A flat cable, 9 mm wide and 1 mm thick, feeds a robot's lift and rolls in a loop of 21 mm radius as the carriage travels. Each end of the loop must be held on a flat surface so that it neither slips nor chafes where it leaves the clamp. Both surfaces offer M2.5 screws 7 mm to either side of the cable's middle; the narrower one is 20.5 mm wide. They face each other 43.5 mm apart, and the two clamps pass each other in use. The cable pulls with less than 5 N. Two are needed in each robot, 300 a year, indoors.

A small block over the cable is enough for 5 N. It is 10 mm long, 20.5 mm wide like the narrower surface, and only 4 mm high, so two of them pass easily in the 43.5 mm.

The channel is 9.4 mm wide, which leaves the cable 0.2 mm each side, and 0.9 mm deep when finished, so the screws squeeze the cable by a tenth of its thickness. At both ends the channel's roof flares with a 2 mm radius, and the moving cable meets no sharp edge. The screws pass through 2.9 mm holes beside the channel.

At 300 a year a mould wouldn't pay. Nylon powder printing makes the flared channel without a tool, and PA12 is kind to the cable's jacket. But printing holds the channel's depth only to about 0.2 mm, twice the squeeze: a channel drawn 0.9 mm deep could come out at 1.1 mm and leave the cable loose, or at 0.7 mm and squeeze it by 0.3 mm. So the channel is drawn 1.1 mm deep and comes out between 0.9 and 1.3 mm; each clamp's underside is then rubbed down on abrasive paper until the depth is 0.9 mm. That takes 0.4 mm at most off the block's height, and nothing off the roof over the cable.

The part in build123d (millimetres):

```python
"""Loop clamp. Squeezes the flat cable by a tenth; its channel flares at both ends, so that the cable meets no edge"""

from build123d import *

CLEAR = {2: 2.4, 2.5: 2.9, 3: 3.4, 4: 4.5, 5: 5.5, 6: 6.6}  # ISO 273 medium
LOOP_W = 9
LOOP_T = 1
RUB_DOWN = 0.2  # the channel is drawn that much too deep; the printed underside is rubbed down until it is 0.9 deep
LOOP_Y = 33
LOOP_CLAMP, LOOP_SCREWS = (10, 20.5, 4), (LOOP_Y - 7, LOOP_Y + 7)  # holds each end of the loop
DOWN = (Align.CENTER, Align.CENTER, Align.MAX)
CUT = Mode.SUBTRACT


def spots(axis, level, points):
    """Places on the face that looks along axis at that level; the points give the other two coordinates."""
    k = "XYZ".index(axis[1])
    way = [int(axis[0] + "1") * (i == k) for i in range(3)]
    return [Plane(origin=(*p[:k], level, *p[k:]), z_dir=way).location for p in points]


def block(x, y, z, r=0, mode=Mode.ADD):
    """A block between two values on each axis, with upright corners of radius r."""
    with BuildSketch(Plane.XY.offset(min(z))) as plan:
        with Locations((sum(x) / 2, sum(y) / 2)):
            size = abs(x[1] - x[0]), abs(y[1] - y[0])
            RectangleRounded(*size, r) if r else Rectangle(*size)
    extrude(plan.sketch, abs(z[1] - z[0]), mode=mode)


def holes(places, d, depth):
    with Locations(*places):
        Cylinder(d / 2, depth, align=DOWN, mode=CUT)


def loop_screws():
    return [(0, y - LOOP_Y) for y in LOOP_SCREWS]


long, wide, high = LOOP_CLAMP
with BuildPart() as part:
    block((-long / 2, long / 2), (-wide / 2, wide / 2), (0, high), 1.5)
    block((-long, long), (-LOOP_W / 2 - 0.2, LOOP_W / 2 + 0.2), (0, 0.9 * LOOP_T + RUB_DOWN), mode=CUT)
    fillet([e for e in part.edges().filter_by(Axis.Y) if 0 < e.center().Z < high / 2], 2)
    holes(spots("+Z", high, loop_screws()), CLEAR[2.5], high)

result = part.part
```
